Four of these brackets hang under a toy robot's frame, and each carries an end axle close to its wheel. Datum: the axle's line at the bracket's gear-side face; "outward" is towards the wheel.
- Steel axle, 3.0 mm, turning at 170 rpm, greased. Its 4.6 mm collar runs 0.2 mm from the gear-side face.
- The frame's flat underside is 24.5 mm above the axle. It has a slot over the first 1.8 mm outward, for a tab 4 mm wide, and an M3 screw that comes down through it 5.1 mm outward. An M3 nut, 5.5 mm across flats, goes on below, with no room for a spanner. The slot is 5.4 mm long: the bracket slides 1.4 mm sideways in it, up to the slot's end, as its gear goes into mesh.
- The wheel's hub starts 19.8 mm outward.
- A child may pull the wheel outward with 20 N.
- 120,000 a year.

The collar passes the 20 N pull to this bracket, 24.5 mm below its fixing. A bare 1.8 mm plate would reach about 75 MPa under the ear, nearly twice what ABS bears. So two ribs, 1.3 mm thick, climb from the axle to almost the full depth of the ear. The worst section is then about 10 mm above the axle: 200 N mm over 10.3 mm³, or 19 MPa before local effects.

The ribs do a second job. They stand just under 6 mm apart beside the screw, and a nut 6.35 mm over its corners can't turn between them. No spanner is needed.

The axle runs straight in the ABS, in a 3.2 mm bore. A 6.2 mm boss lengthens it to 4.2 mm, with a wide mouth at the wheel end. The tab on the top edge guides the bracket along its slot and sets it against the slot's end. It is moulded, with one slide for the top face and the screw hole.

The model, in build123d:

```python
"""Outer hanger."""

from functools import cache
from math import radians, tan
from build123d import *

DRAFT = 1
SEAT_DRAFT = 0.6  # on the ear and the ribs, which the nut bears on
LEAD_IN = 0.3
PLAY = 0.2  # on the diameter of running fits, and across tabs in their slots
CLEAR_D = 3.2
AXLE_D = 3
HANG = 24.5  # from the axles up to the frame
OUTER_T = 1.8
AXLE_BOSS_D = 6.2
BEARING_MOUTH = 0.6
RIB_T = 1.3
FLANGE_T, TAB_WIDTH, TAB_HEIGHT = 2, 4, 1.4
RIB_X = 3.6  # at the top; a rib stands on each side of the screw, and the two flare from their feet to let the nut in
HANGER_TOP, HANGER_END_R, HANGER_RIB_FOOT_X, HANGER_FLANGE = 11.5, 3.8, 3, 10
OUTER_HANGER_Z, OUTER_HANGER_BOSS, OUTER_HANGER_REACH = 2.2, 2.4, 7.6
OUTER_HANGER_SCREW = 7.3  # from the gear's middle, like OUTER_HANGER_Z; right over the axle, so it is driven from above, into a nut between the ribs
OUTER_HANGER_RIB = [(-1, 0), (16, 3.8), (HANG, OUTER_HANGER_REACH - 0.3)]  # y, height


def turned(*profile):
    """A solid of revolution about z, from (radius, z) corners."""
    with BuildPart() as body:
        with BuildSketch(Plane.XZ):
            Polygon(*profile, align=None)
        revolve(axis=Axis.Z)
    return body.part


def bore(d, mouth, end, lead=LEAD_IN, draft=0):
    """The room of a hole along z, with a lead-in at its mouth."""
    into = lead if end > mouth else -lead
    return turned((0, mouth), (d / 2 + lead, mouth), (d / 2, mouth + into), (d / 2 - abs(end - mouth) * tan(radians(draft)), end), (0, end))


def boss(d, start, end):
    """A drafted boss along z."""
    return turned((0, start), (d / 2, start), (d / 2 - abs(end - start) * tan(radians(DRAFT)), end), (0, end))


def rib(foot_x, top_x, z, profile, way=1):
    """A gusset on the face z of a plate. Its profile (y, height) rises from nothing at its foot to the ear under the frame."""
    foot, top = Vector(foot_x, profile[0][0]), Vector(top_x, HANG)
    with BuildPart() as gusset:
        with BuildSketch(Plane.XY.offset(z)):
            SlotCenterPoint((foot + top) / 2, top + (top - foot) / 4, RIB_T)
        extrude(amount=way * (profile[-1][1] + 1), taper=SEAT_DRAFT)
        with BuildSketch(Plane.YZ.offset(top_x)):
            Polygon(*[(y, z + way * height) for y, height in profile], (HANG, z), align=None)
        extrude(amount=2 * RIB_T, both=True, mode=Mode.INTERSECT)
    return gusset.part


def flange(x, width, z, reach, screw=None):
    """An ear that stands out from the face z of a plate and lies under the frame, with its screw hole at (x, z)."""
    with BuildPart() as ear:
        with BuildSketch(Plane.XY.offset(z)):
            with Locations((x, HANG)):
                Rectangle(width, 2 * FLANGE_T)
        extrude(amount=reach, taper=SEAT_DRAFT)
        split(bisect_by=Plane.XZ.offset(-HANG), keep=Keep.TOP)
        if screw:
            with Locations(Plane.XZ * Pos(*screw, -HANG)):
                Cylinder(CLEAR_D / 2, 3 * FLANGE_T, mode=Mode.SUBTRACT)
    return ear.part


def tab(x, z, thickness):
    """A tab on a plate's top edge, which finds its slot in the frame."""
    with BuildPart() as tongue:
        with BuildSketch(Plane.XY.offset(z)):
            with Locations((x, HANG)):
                Rectangle(TAB_WIDTH, TAB_HEIGHT, align=(Align.CENTER, Align.MIN))
        extrude(amount=thickness)
        chamfer(tongue.edges().filter_by(Axis.Z).group_by(Axis.Y)[-1], LEAD_IN)
    return tongue.part


def hanger_outline():
    with BuildSketch() as outline:
        Circle(HANGER_END_R)
        Polygon((HANGER_END_R, 0), (HANGER_TOP / 2, HANG), (-HANGER_TOP / 2, HANG), (-HANGER_END_R, 0), align=None)
    return outline.sketch


@cache
def make_outer_hanger():
    """The outer bearing of an end axle. z = 0 is the face toward the gear, and z runs outward; y runs up from the axle."""
    with BuildPart() as hanger:
        extrude(hanger_outline(), amount=OUTER_T)
        add(flange(0, HANGER_FLANGE, OUTER_T, OUTER_HANGER_REACH, (0, OUTER_HANGER_SCREW - OUTER_HANGER_Z)))
        add(tab(0, 0, OUTER_T))
        for way in (1, -1):
            add(rib(way * HANGER_RIB_FOOT_X, way * RIB_X, OUTER_T, OUTER_HANGER_RIB))
        add(boss(AXLE_BOSS_D, OUTER_T, OUTER_T + OUTER_HANGER_BOSS))
        add(bore(AXLE_D + PLAY, OUTER_T + OUTER_HANGER_BOSS, 0, BEARING_MOUTH), mode=Mode.SUBTRACT)
    return hanger.part


result = make_outer_hanger()
```
